This part is the body of a 1,000 W servomotor that drives an arm joint of a packing robot. Heights count from the mounting face, with the shaft toward plus.

- Mounting: an 82 mm pilot bore and four M5 threads on a 96 mm circle at 45°. The flange must fit a round recess of 112 mm.
- Stator: 65.96 mm across, from -104 to -23, bonded in.
- Front bearing: 40 x 12 mm, from -18 to -6. It takes thrust both ways and is held by a 1.75 mm circlip.
- Shaft seal: 30 x 7 mm, in front of the bearing, against grease.
- Rear shield: meets the body at -108 with a 65.96 mm spigot, 3 long, and four M3 screws on a 72 mm circle.
- Power socket: 12 mm square, leaves sideways, centred 10.5 mm from the rear end.
- Peak torque 9.6 N m; dry hall, 5 to 40 °C.
- 1,600 a year.

Bearing, stator and pilot must share one axis, so the housing is turned from 6061-T6 bar, then milled and anodised. Aluminium also carries the winding's heat to the flange.

The bore steps down from the rear: 66 mm for the stator, 39.98 for a tight bearing seat, 30 for the seal. The step at -6 stops the bearing forwards, and a 42.5 mm groove behind it takes the circlip.

The body is 78 mm outside. That leaves a 6 mm wall, enough for the M3 threads with 1.5 mm of metal on each side. It also leaves 4.7 mm between the body and the heads of the M5 screws.

The flange is 12 mm thick and 90 mm square, with its corners turned to 108 mm so that it enters the 112 mm recess. A notch 13 wide and 17 deep, open to the rear, lets the stator slide in with its socket attached.

The model, in CadQuery:

```python
"""Large motor housing."""

import cadquery as cq

PITCH = {3: 0.5}
CLEAR = {5: 5.5}
LEAD_IN = 0.5
FLANGE, CORNER, THICK = 90, 108, 12
PILOT, NOSE = 82, 5
CIRCLE, SCREW = 96, 5
BODY, LENGTH = 78, 108
STATOR, TIES = 66, 72
FRONT_BEARING = (17, 40, 12)
SEAL = (17, 30, 7)
BEARING_Z = -18
STATOR_Z = -23
BORE_CLIP = (42.5, -3.9, 1.75)
OUTLET = (13, 17)  # notch for the power socket: width, depth
BORE_GROOVE = (BEARING_Z - BORE_CLIP[2], BEARING_Z + 0.1)


def rod(d, z0, z1):
    """A cylinder about z from z0 to z1."""
    return cq.Workplane("XY", origin=(0, 0, z0)).circle(d / 2).extrude(z1 - z0)


def bolts(d, z0, z1, circle):
    """Four cylinders on the diagonals from z0 to z1."""
    return (
        cq.Workplane("XY", origin=(0, 0, z0))
        .polarArray(circle / 2, 45, 360, 4)
        .circle(d / 2)
        .extrude(z1 - z0)
    )


def housing_profile():
    """Front, outside and bore, each from the end that it is turned from."""
    c, end = LEAD_IN, -LENGTH
    pilot, seat = PILOT / 2 - 0.02, STATOR / 2
    bearing = FRONT_BEARING[1] / 2 - 0.01  # N7
    floor = BEARING_Z + FRONT_BEARING[2]
    front = [(pilot - c, NOSE), (pilot, NOSE - c), (pilot, 0), (CORNER / 2, 0)]
    outside = [(BODY / 2, end), (BODY / 2, -THICK), (CORNER / 2, -THICK)]
    inside = [
        (seat + c, end), (seat, end + c), (seat, STATOR_Z),
        (bearing + c, STATOR_Z), (bearing, STATOR_Z + c), (bearing, floor),
        (SEAL[1] / 2, floor), (SEAL[1] / 2, NOSE - c), (SEAL[1] / 2 + c, NOSE),
    ]
    return front, outside, inside


front, outside, inside = housing_profile()
thread_end = 9 - LENGTH

result = (
    cq.Workplane("XZ")
    .polyline(inside + front + outside[::-1])
    .close()
    .revolve(360, (0, 0, 0), (0, 1, 0))
    .cut(rod(BORE_CLIP[0], *BORE_GROOVE))
    .intersect(
        cq.Workplane("XY", origin=(0, 0, -LENGTH)).rect(FLANGE, FLANGE).extrude(LENGTH + NOSE)
    )
    .cut(bolts(CLEAR[SCREW], -THICK, 0, CIRCLE))
    # Blind threads; the core hole goes three pitches further.
    .cut(bolts(3, -LENGTH, thread_end, TIES))
    .cut(bolts(3 - PITCH[3], thread_end, thread_end + 3 * PITCH[3], TIES))
    .cut(
        cq.Workplane("XY", origin=(BODY / 2, 0, -LENGTH))
        .rect(BODY / 2, OUTLET[0])
        .extrude(OUTLET[1])
    )
)
```
